Dust falls into the slot between an actuator's carriage and the rail's walls, and just below it run the guide balls. One seal on each side of the carriage must close that slot: 8,000 a year.

Heights are from the screw's axis, widths from the centre plane. The carriage's side is at 18.7 mm and the rail's wall at 19.9 mm. The wall is flat up to 5.5 mm, then slopes away. The uppermost balls reach to 1.5 mm below the axis. The carriage has a groove for the seal, 1.2 mm high and 1 mm deep, centred 1.6 mm up, which runs for 44.5 mm, up to a wiper at each end. The seal slides at 500 mm/s on a greasy steel wall, and its drag should be slight.

One section serves the whole length, so the seal is an extruded nitrile profile cut to 44.5 mm. Nitrile stands the grease.

The root is 1.3 mm high in a 1.2 mm groove, and the 0.1 mm of squeeze holds it without glue while the carriage is put together. Extruded rubber this small varies by about 0.15 mm even in a close class, so a thin root can be 0.05 mm loose and drop out; a smear of grease in the groove holds it meanwhile. Once the carriage is in the rail, the wall and the wipers keep even that one in its groove.

A lip straight across the 1.2 mm slot would be short and stiff, and would drag. This one leans upward instead and meets the wall 4.6 mm above the axis, so it has about 3 mm of height in which to bend. It stays below 5.5 mm, where the wall slopes away. The lip is 0.39 mm thick at its tip (0.35 mm across and 0.175 mm up), which is drawn 0.3 mm into the wall.

From the groove's floor to the lip's tip is 2.5 mm, which varies by 0.2 mm even in a close class of extrusion. With its tip drawn only 0.15 mm into the wall, a small seal would miss the wall by 0.05 mm and let dust through. At 0.3 mm even a small seal overlaps the wall by 0.1 mm, and the lip bends by up to 0.5 mm. Taken as a strip 0.5 mm thick and 3 mm long, in nitrile of 5 N/mm², it presses on the wall with 5 × 0.5³ × 0.5 / (4 × 3³) = 0.003 N per mm, or 0.13 N over its 44.5 mm, so its drag stays slight.

The model, in CadQuery:

```python
"""Side seal."""

import cadquery as cq

CHANNEL_W = 39.8
BLOCK_L = 28.5
BLOCK_W = 37.4
CAP_T = 7
PLATE_T = 1
SIDE_GRIP = 0.3  # the lip's tip is drawn this far into the rail's wall, more than the 0.2 that the extrusion varies by
SIDE_Z, SIDE_W, SIDE_DEPTH, SIDE_SQUEEZE, SIDE_LIP_Z, SIDE_LIP_T = 1.6, 1.2, 1, 0.1, 4.6, 0.35  # a side seal's groove in block and caps, and its lip's tip
PLATE_X = BLOCK_L / 2 + CAP_T
WIPER_X = PLATE_X + PLATE_T


def side_seal_section():
    """Corners of the side seal, as (y, z): a root that is squeezed into its groove, and a lip that leans up against the rail's wall."""
    face, tip = BLOCK_W / 2, CHANNEL_W / 2 + SIDE_GRIP
    low, high = (SIDE_Z + side * (SIDE_W + SIDE_SQUEEZE) / 2 for side in (-1, 1))
    return [(face - SIDE_DEPTH, low), (face + SIDE_LIP_T / 2, low), (tip, SIDE_LIP_Z), (tip - SIDE_LIP_T, SIDE_LIP_Z + SIDE_LIP_T / 2), (face, high), (face - SIDE_DEPTH, high)]


result = cq.Workplane("YZ").polyline(side_seal_section()).close().extrude(WIPER_X, both=True)
```
